Please design the pin about which a tape robot's cage turns. It passes up through the aluminium sled and holds the bearing's springs down.

Measure up from the seat face in the sled's underside, a recess 13.4 mm wide. Above that face the sled has a 10 mm hole, 6.2 long. A ball bearing's inner ring, bore 10, fills 6.7 to 11.7. On it lie two disc springs, bore 10.2, which must be held at 1.65 high together. A washer, 16 x 1, and an M3 x 6 screw close the stack from above. A guide strip passes 1.7 below the seat face.

The springs pull with 219 N for life, and the cage adds up to 25 N sideways. The pin must not turn when the screw is tightened. 2,000 a year.

The washer has to stop where the springs are 1.65 high, so the bush ends at 11.7 + 1.65 = 13.35 above the seat. Its length sets the 219 N. Free, the two springs stand 2.3 high, and the upper one's bore lies 0.15 above the bush's end. The fitter centres it over the chamfer, so that it can't catch on the end, and then just tightens the screw.

The pull is upward, so a 13 mm head below carries it on solid metal. The head is 1.2 thick, which leaves 0.5 above the strip. Over the sled's hole the bush is 10.04 and knurled: pressed in, it can't turn with the screw. Above that it is 9.99, a close slip fit in the bearing, with a 0.5 chamfer to find the ring.

Free-cutting brass turns and taps quickly from bar, and an M3 thread over 5 mm carries 219 N easily. A hollow, 6 across and 5 deep, opens the head's end, so less than 9 mm is left to tap.

The model, in CadQuery:

```python
"""Pivot bush. Pressed into the sled from below, up to its head; its knurl keeps it from turning with the pivot screw.

z = 0 is the head's lower face, 1.2 below the sled's seat face. PIVOT_Z, BUSH_Z, BUSH_BOSS_TOP and BUSH_TOP are heights above the library's floor.
"""

import cadquery as cq
from math import radians, tan

LEAD_IN = 0.3
PIVOT_H = 5
PIVOT_Z = 12
DISC_FITTED = 0.825
BUSH_Z = 4.1
BUSH_HEAD = (13, 1.2)
BUSH_SEAT = 10.04
BUSH_D = 9.99
BUSH_HOLLOW = (6, 5)
PIVOT_CHAMFER = 0.5
BUSH_BOSS_TOP = PIVOT_Z - 0.5
BUSH_TOP = PIVOT_Z + PIVOT_H + 2 * DISC_FITTED

PIVOT_L, PIVOT_SEAT_L, DRILL_POINT = BUSH_TOP - BUSH_Z, BUSH_BOSS_TOP - BUSH_Z, 118
BUSH_PROFILE = [(BUSH_D / 2 - PIVOT_CHAMFER, PIVOT_L), (BUSH_D / 2, PIVOT_L - PIVOT_CHAMFER), (BUSH_D / 2, PIVOT_SEAT_L), (BUSH_SEAT / 2, PIVOT_SEAT_L - LEAD_IN),
                (BUSH_SEAT / 2, BUSH_HEAD[1]), (BUSH_HEAD[0] / 2, BUSH_HEAD[1]), (BUSH_HEAD[0] / 2, 0)]

r, depth = BUSH_HOLLOW[0] / 2, BUSH_HOLLOW[1]
bush = (
    cq.Workplane("XZ")
    .polyline([*BUSH_PROFILE, (r, 0), (r, depth), (0, depth + r / tan(radians(DRILL_POINT / 2))), (0, PIVOT_L)])
    .close()
    .revolve(360, (0, 0, 0), (0, 1, 0))
    .faces(">Z").workplane()
    .hole(3)  # M3 through
)

result = bush
```
